A vertical lift screw of 14 mm diameter runs beside a mast, held at both ends. One design of holder should serve top and foot; 8 are needed a year.

Measured from the screw's axis:
- The mounting face is 35 mm away. It is the leg of a 3 mm steel bracket on the mast, 66 mm wide, with two 6.6 mm holes 20 mm either side, 14 mm from the leg's end. Behind them are two vertical slots that take M6.
- At the top, two ball bearings 10 × 26 × 8 mm sit one on the other and carry the screw, with up to 1,000 N downward.
- At the foot, one such bearing must be free to move 4 mm up and down.
- A cover closes the top face with four M3 screws, 13.5 mm towards and away from the mast and 11 mm to each side.
- A rubber ring of 28 mm outside and 21 mm inside diameter is glued round the screw: underneath at the top, and on the cover at the foot.
- The mast is 80 mm wide; stay within it.

One seat serves both ends. It is 26 mm H7 and 16 mm deep: two 8 mm bearings fill it at the top, and one has 4 mm of room each way at the foot. A 6 mm floor with a 21 mm hole carries the outer rings only and leaves the screw free.

The block is milled from 6061-T6, 53 × 60 × 22 mm, and anodised. It bears on the mounting face with its whole 60 × 22 mm side. The screw's 1,000 N acts 35 mm out, so the two M6 screws at mid-height hold 35 / 0.011 = 3.2 kN, or 1.6 kN each. They run right through the block and are counterbored 7 mm from the outer face. Between them and the bearing seat 3.7 mm of wall remains.

The cover's threads are 7 mm deep and pass beside the counterbores.

CAD program (FreeCAD, mm):

```python
"""Bearing block."""

import FreeCAD as App
import Part
from FreeCAD import Vector


def grid(xs, ys):
    return [(x, y) for x in xs for y in ys]


def pair(a, middle=0):
    return (middle - a, middle + a)


PITCH = {3: 0.5, 4: 0.7, 5: 0.8, 6: 1, 8: 1.25, 10: 1.5}
CLEAR = {3: 3.4, 4: 4.5, 5: 5.5, 6: 6.6, 8: 9}
LEAD_IN = 0.5
CELL = 40
SLOTS = pair(CELL / 2)
LIFT_OFF = 38
ANGLE_T = 3
BLOCK_W, BLOCK_T, BLOCK_NOSE = 60, 22, 18
BLOCK_BASE = LIFT_OFF - ANGLE_T
BLOCK_CBORE, BLOCK_CBORE_DEEP = 11, 7
B6000 = (10, 26, 8)
LIP_6000 = 21
COVER_TAP = 7
COVER_HOLES = grid(pair(13.5), pair(11))
UP, DOWN, OUT = Vector(0, 0, 1), Vector(0, 0, -1), Vector(1, 0, 0)


def bore(d, z0, z1):
    return Part.makeCylinder(d / 2, z1 - z0, Vector(0, 0, z0))


def seat(d, top, deep):
    """A bore from above with its lead-in."""
    lead_in = Part.makeCone(d / 2, d / 2 + LEAD_IN, LEAD_IN, Vector(0, 0, top - LEAD_IN))
    return [bore(d, top - deep, top), lead_in]


def core(size):
    return {8: 6.8}.get(size, size - PITCH[size])


def core_depth(size, deep):
    return deep + 3 * PITCH[size]


def tapped(points, normal, size, deep):
    """Blind threads in a face that looks along normal."""
    holes = []
    for point in points:
        holes.append(Part.makeCylinder(size / 2, deep, point, normal * -1))
        holes.append(Part.makeCylinder(core(size) / 2, core_depth(size, deep), point, normal * -1))
    return holes


length = BLOCK_NOSE + BLOCK_BASE
block = Part.makeBox(length, BLOCK_W, BLOCK_T, Vector(-BLOCK_NOSE, -BLOCK_W / 2, 0))
block = block.makeFillet(1, [e for e in block.Edges if e.BoundBox.ZLength > BLOCK_T / 2])

cuts = seat(B6000[1], BLOCK_T, 2 * B6000[2])  # H7: two bearings 6000 are located in it, or one floats
cuts.append(bore(LIP_6000, 0, BLOCK_T))
cuts += tapped([Vector(x, y, BLOCK_T) for x, y in COVER_HOLES], UP, 3, COVER_TAP)
for y in SLOTS:
    start = Vector(-BLOCK_NOSE, y, BLOCK_T / 2)
    cuts.append(Part.makeCylinder(CLEAR[6] / 2, length, start, OUT))
    cuts.append(Part.makeCylinder(BLOCK_CBORE / 2, BLOCK_CBORE_DEEP, start, OUT))

for tool in cuts:
    block = block.cut(tool)

result = block.removeSplitter()
Part.show(result)
```
